- Two upright hinge barrels of a walking frame, 30 mm outside and 480 mm apart on centres, must be held parallel. This part ties them together low down.
- Datum: the straight line between the barrel axes, at this part's height.
- A 25 mm cross tube runs 113 mm above. It leaves each barrel 12.5° forwards and turns through a 150 mm radius in the middle. The two should look alike.
- When the frame is folded, a 25.4 mm leg passes behind this part. Its centre comes as near as 154 mm inboard of one barrel axis and 13.7 mm forward of the datum. It must not touch.
- Load: 280 N of push or pull between the barrels, from 200 N sideways on a hand grip.
- The part is welded in place and then washed and coated with the frame. It lives in bathrooms and rain.
- 100,000 a year.

The part must tie the barrels and still bow out of the folded leg's way. I follow the upper tube's bow: 12.5° at the ends and a 150 mm bend, which puts the middle about 50 mm forward. The folded leg then clears it by 0.8 mm.

The bow turns 280 N into 280 × 50 = 14 N·m at the middle. Tube of 13 × 1 mm has a section modulus of 105 mm³, so it sees 133 MPa, against 235 MPa for S235.

Both ends are pressed flat for 8 mm, 2 mm thick and nearly 20 mm tall. They butt against the barrels and give long upright weld seams without notching. The flat's inner end is 5 mm off the line of pull and sees about 106 MPa.

Pressing shuts the tube, so a 3 mm hole underneath, 55 mm from each barrel axis, lets wash water out.

The part in CadQuery (millimetres):

```python
"""Lower cross tube."""

from math import cos, pi, radians, sin, tan
import cadquery as cq

WIDTH, BOW, BOW_BEND = 480, 12.5, 150
SLEEVE_D = 30
LOWER_D = 13
LOWER_FLAT = 8
LOWER_WALL = 1
DRAIN_D, DRAIN_AT = 3, 55  # under the lower cross tube

COS, SIN = cos(radians(BOW)), sin(radians(BOW))


def along(start):
    """Point on the left half of the centre line, so far from the sleeve's axis."""
    return -WIDTH / 2 + start * COS, start * SIN


def across(start):
    """Plane across the left half of the tube, its normal towards the middle."""
    return cq.Plane(origin=(*along(start), 0), xDir=(-SIN, COS, 0), normal=(COS, SIN, 0))


def bent_tube(start, radius, d, wall):
    x, y = along(start)
    bend_x = radius * SIN
    bend_y = WIDTH / 2 * tan(radians(BOW)) - bend_x * tan(radians(BOW))
    path = (
        cq.Workplane("XY")
        .moveTo(x, y)
        .lineTo(-bend_x, bend_y)
        .threePointArc((0, bend_y + radius * (1 - COS)), (bend_x, bend_y))
        .lineTo(-x, y)
    )
    return cq.Workplane(across(start)).circle(d / 2).circle(d / 2 - wall).sweep(path)


def transition(inset):
    """From the flat to the round."""
    return (
        cq.Workplane(across(start))
        .slot2D(wide - inset, max(2 * LOWER_WALL - inset, 0.1), 90)
        .workplane(offset=end - start)
        .circle((LOWER_D - inset) / 2)
        .loft()
    )


wide, start = pi * (LOWER_D - LOWER_WALL) / 2 + LOWER_WALL, SLEEVE_D / 2 + LOWER_FLAT
end = start + 1.2 * LOWER_D

tube = (
    cq.Workplane(across(start))
    .slot2D(wide, 2 * LOWER_WALL, 90)
    .extrude(-LOWER_FLAT)
    .union(transition(0))
    .cut(transition(2 * LOWER_WALL))
    .mirror("YZ", union=True)
    .union(bent_tube(end, BOW_BEND, LOWER_D, LOWER_WALL))
)

drain_x, drain_y = along(DRAIN_AT)
drains = (
    cq.Workplane("XY")
    .pushPoints([(drain_x, drain_y), (-drain_x, drain_y)])
    .circle(DRAIN_D / 2)
    .extrude(-LOWER_D)
)

result = tube.cut(drains)
```
